In each breaker pole this part takes 63 A from the upper cable clamp to the bimetal, and lets us set the bimetal's position. Heights are off the rail; x runs from the pole's middle toward the upper end.

- Clamp: a cage 10.4 wide inside, at x 26 to 36. Its M5 screw presses down with 2 kN; the cable's blade is pulled up, its top face at height 18. The case's end wall begins at x 36.3.
- Bimetal: 9 wide, its face at x 15.3. It may be gripped from height 3.2 to 8. Above that it must be free to bend toward +x.
- Setting: an M3 screw at height 5.4, its nut at x 22, pushes toward -x. That must lean the bimetal's upper end toward +x. The case has a 2.4 mm post at x 17.3, height 16.2.
- The case is 15 wide inside. Next to the walls it has stops at x 21.9 and 24.3.

36,000 a year.

The part is conductor and adjusting spring at once. A copper strip, bent twice in a progressive die, does both; silver plating protects the clamped face.

The strip is 9 x 1.5 mm: 63 / 13.5 = 4.7 A/mm2. Its tongue runs through the cage to x 37, into the end wall. Two ears widen it to 14 mm. They are 2.3 mm long and sit between the case's stops, so neither the cable nor the setting screw can shift the terminal lengthwise.

From the knee the leg leans inward by 22 degrees and passes the post. The screw pushes the foot about 11 mm below that post, so the leg springs over it and the bimetal's upper end tips the other way, toward +x.

Only the last 4.4 mm of the foot lie flat on the bimetal, where the two are brazed. The lean keeps the rest away from it. A straight upright leg would lie against the bimetal up to the knee and stop it from bending.

The part in OpenSCAD (millimetres):

```openscad
// Bimetal terminal. Two ears key it in the case. The setting screw springs its leg over the case's post, and so leans the bimetal's upper end toward +x.
// y is the height off the rail; z runs across the case, from its middle.

$fn = 96;

LUG_T = 1.5;
BAY_X = 24.3;
BREAKER_LUG_Z = 16.5;
LEAD_W = 9;
LEAD_T = 1.5;
LEAD_R = 1.2;
LEAD_END = 37;
LEAD_EAR = [2.3, 14];
BIMETAL_KNEE = 20.4;
BIMETAL_Y = [3.2, 37];
BIMETAL_LAP = 8;
BIMETAL_GAP = 1;
PIVOT = [2, 39];
FINGER_D = 3;
FINGER_AT = [15.8, -8.5];
BEND_STEPS = 24;

function span(size, middle = 0) = [middle - size / 2, middle + size / 2];

function heading(a, b) = atan2(b.y - a.y, b.x - a.x);
function normal(angle) = [-sin(angle), cos(angle)];
function reverse(list) = [for (i = [len(list) - 1 : -1 : 0]) list[i]];

// The arc round one corner of the path, offset to its left by side.
function bend(a, p, b, t, r, side) =
    let (
        start = heading(a, p),
        turn = (heading(p, b) - start + 540) % 360 - 180,
        radius = sign(turn) * (r + t / 2),
        centre = p + normal(start + turn / 2) * radius / cos(turn / 2)
    )
    [for (i = [0 : BEND_STEPS])
        centre - (radius - side) * normal(start + turn * i / BEND_STEPS)];

// One face of the sheet, offset from the path to its left by side.
function sheet_face(path, t, r, side) =
    let (n = len(path) - 1)
    [
        path[0] + side * normal(heading(path[0], path[1])),
        for (i = [1 : n - 1]) each bend(path[i - 1], path[i], path[i + 1], t, r, side),
        path[n] + side * normal(heading(path[n - 1], path[n]))
    ];

// A rectangular pad between limits.
module block(xs, ys, zs) {
    translate([xs[0], ys[0], zs[0]])
        cube([xs[1] - xs[0], ys[1] - ys[0], zs[1] - zs[0]]);
}

// The section of a sheet, t thick, whose middle follows the path, with bends of inside radius r.
module bent(path, t, r) {
    polygon(concat(
        sheet_face(path, t, r, -t / 2),
        reverse(sheet_face(path, t, r, t / 2))
    ));
}

TONGUE_Y = BREAKER_LUG_Z + LUG_T + LEAD_T / 2;
BIMETAL_X = PIVOT[0] + FINGER_AT[0] - FINGER_D / 2 - BIMETAL_GAP;
BIMETAL_LEG = [[BIMETAL_KNEE, TONGUE_Y], [BIMETAL_X + LEAD_T / 2, BIMETAL_LAP]];
EAR_X = [BAY_X - 0.08 - LEAD_EAR[0], BAY_X - 0.08];

module bent_strip(path, wide = LEAD_W, t = LEAD_T, r = LEAD_R) {
    linear_extrude(wide, center = true)
        bent(path, t, r);
}

knee = BIMETAL_LEG[0];
ankle = BIMETAL_LEG[1];

module terminal() {
    union() {
        bent_strip([[LEAD_END, TONGUE_Y], knee, ankle, [ankle.x, BIMETAL_Y[0]]]);
        block(EAR_X, span(LEAD_T, TONGUE_Y), span(LEAD_EAR[1]));
    }
}

terminal();
```
